- Gives a small walking robot's foot its grip on tables, wooden floors and carpet.
- The foot is a rounded shoe of 7.2 mm radius, measured from the foot joint's axis.
- The pad is glued into a bed in the shoe: 6.5 mm radius, 7.2 mm wide, from -110° to 8° about that axis. A 0.7 mm shoulder closes each end; the sides are open.
- The foot rolls through its stride, and the floor should touch the pad and not the shoe.
- The foot carries up to 2.4 N, and scrubs sideways when the robot turns.
- The pad must not stick out beyond the sides of the shoe.
- 120 a year, replaced when worn.

The floor has to meet rubber at every angle of the roll, so the pad must be thicker than the 0.7 mm shoulders. Sheet of 1 mm is a stock thickness and stands 0.3 mm proud. Much more would leave the edge standing free to be peeled as the foot scrubs.

I take natural rubber for its grip on smooth tables. The strip is laser cut flat and bent into the bed, where the glue keeps it from springing straight and from sliding out at the open sides; at 120 small pieces a year a mould isn't worth making. On its middle radius of 7 mm, an arc of 118° needs 14.4 mm of strip.

It is 6.8 mm wide in the 7.2 mm bed, so a pad set slightly off centre still stays within the shoe. The ends are cut square to the arc and butt against the shoulders, which take the push of each stride.

CAD program (CadQuery, mm):

```python
"""Foot pad."""

import math
import cadquery as cq

FOOT_R = 7.5
PAD_ANGLES = (-110, 8)
PAD_T = 1
PAD_W = 6.8


def polar(r, angle):
    return (r * math.cos(math.radians(angle)), r * math.sin(math.radians(angle)))


def pad_section(outer, z0):
    start, middle, end = PAD_ANGLES[0], sum(PAD_ANGLES) / 2, PAD_ANGLES[1]
    inner = FOOT_R - PAD_T
    return (
        cq.Workplane("XY", origin=(0, 0, z0))
        .moveTo(*polar(inner, start))
        .threePointArc(polar(inner, middle), polar(inner, end))
        .lineTo(*polar(outer, end))
        .threePointArc(polar(outer, middle), polar(outer, start))
        .close()
    )


pad = pad_section(FOOT_R, -PAD_W / 2).extrude(PAD_W)

result = pad
```
